- A pair of these cranks carries one finger of a robot gripper, one on each side of a pinion.
- Datum: the pinion's axis, a fixed 5 mm dowel on which the link turns.
- Drive: two 3 mm dowels, 24 mm long and centred on the pinion's width, pressed into link and pinion, 5.8 mm above and below the datum on the link's long axis.
- Finger: turns on a 4 mm pin, 75 mm from the datum.
- Fork: 26.2 mm wide; the pinion takes 14 mm of it, and total side play should be about 0.2 mm.
- A parallel link, 10 mm wide, runs beside it, no nearer than 19.5 mm from axis to axis.
- Peak load on one link: 3.75 N m from the pinion, 50 N at the finger.
- Low mass matters, since the arm lifts it.
- Quantity: 600 a year.

The link must be light, yet hold two pressed dowels close to a bearing hole. Aluminium 7075-T6 does both, and anodising gives it a surface that lasts.

The fork sets the thickness: (26.2 − 14 − 0.2) / 2 = 6 mm. It is milled to that size, because the thickness decides the side play.

Round the pinion the link is 21 mm wide, which puts 3.2 mm of metal outside the dowel holes. Each dowel pushes with 3.75 / 0.0116 = 323 N. It reaches (24 − 14) / 2 = 5 mm into the link, so that is 323 / (3 × 5) = 22 MPa on the hole's wall. Above the eye the link narrows to 11 mm. At 20 mm from the axis, 50 N on a 55 mm lever bends it to 23 MPa. The wide eye also stays clear of the parallel link: 10.5 + 5 mm against 19.5.

The dowel holes are reamed to 2.98 mm to grip. The 5.03 and 4.03 mm holes run on their pins.

The model, in CadQuery:

```python
"""Drive link."""

import cadquery as cq

LINK_L = 75
LINK_T = 6
KEY_PIN_R = 5.8
TIGHT = {3: 2.98, 4: 3.98, 5: 4.98, 8: 7.98}  # reamed for a pressed m6 dowel

link = (
    cq.Workplane("XY")
    .polyline([
        (-10.5, -10.5), (10.5, -10.5), (10.5, 6), (5.5, 20),
        (5.5, LINK_L + 5.5), (-5.5, LINK_L + 5.5), (-5.5, 20), (-10.5, 6),
    ])
    .close()
    .extrude(LINK_T)
)
link = link.edges("|Z and >Y").fillet(5)
link = link.edges("|Z").filter(lambda e: abs(e.Center().y - 20) < 0.01).fillet(20)
link = link.edges("|Z").filter(lambda e: e.Center().y < 6.01).fillet(10)

holes = (
    cq.Workplane("XY")
    .circle(5.03 / 2)
    .pushPoints([(0, KEY_PIN_R), (0, -KEY_PIN_R)])
    .circle(TIGHT[3] / 2)
    .pushPoints([(0, LINK_L)])
    .circle(4.03 / 2)
    .extrude(LINK_T)
)

result = link.cut(holes)
```
